Oil leaves a press brake's tank through this connection, 20 L/min under a slight vacuum, so no air may leak in; yearly need 300. All lengths start at the outer face of the 7.94 mm steel tank wall, which has a 42.3 mm hole: inside, a G1 1/4 elbow has its mouth at 30 mm and takes 20 mm of thread, and outside, a suction hose of 31.6 mm bore ends at 95 mm and needs 30 mm to grip, with a clip 15 mm from its end.

A leak on the suction side draws air into the pump, so I make the passage from elbow to hose one piece, turned from S235 bar, which can be welded to the tank.

Inward, a 41.91 mm spigot for the G1 1/4 thread runs 50 mm, through the wall and the full 20 mm into the elbow. A collar of 64 x 14 mm lies against the outside of the wall; it sets the depth and gives the weld an edge clear of the hole.

Outside, a 48 mm body carries on to 95 mm, where its shoulder stops the hose. The last 30 mm are 32 mm in diameter, slightly over the hose's bore, and the clip sits at the middle of them.

The bore is 26 mm throughout. At 20 L/min the oil moves at 333,000 / 531 = 0.63 m/s, slow enough for suction, and the hose spigot keeps a 3 mm wall.

CAD program (OpenSCAD, mm):

```openscad
// Suction stub. z from the tank's rear wall inward.

$fn = 96;

G114 = 41.91;
STUB_BORE = 26;
STUB_Z = [-125, 50];
STUB_COLLAR = [64, 14];

low = STUB_Z[0];
high = STUB_Z[1];
d = STUB_COLLAR[0];
t = STUB_COLLAR[1];

// Revolves corners [r, z] about z.
module turned(profile) {
    rotate_extrude() polygon(profile);
}

turned([
    [STUB_BORE / 2, low],
    [16, low],
    [16, -95],
    [24, -95],
    [24, -t],
    [d / 2, -t],
    [d / 2, 0],
    [G114 / 2, 0],
    [G114 / 2, high],
    [STUB_BORE / 2, high]
]);
```
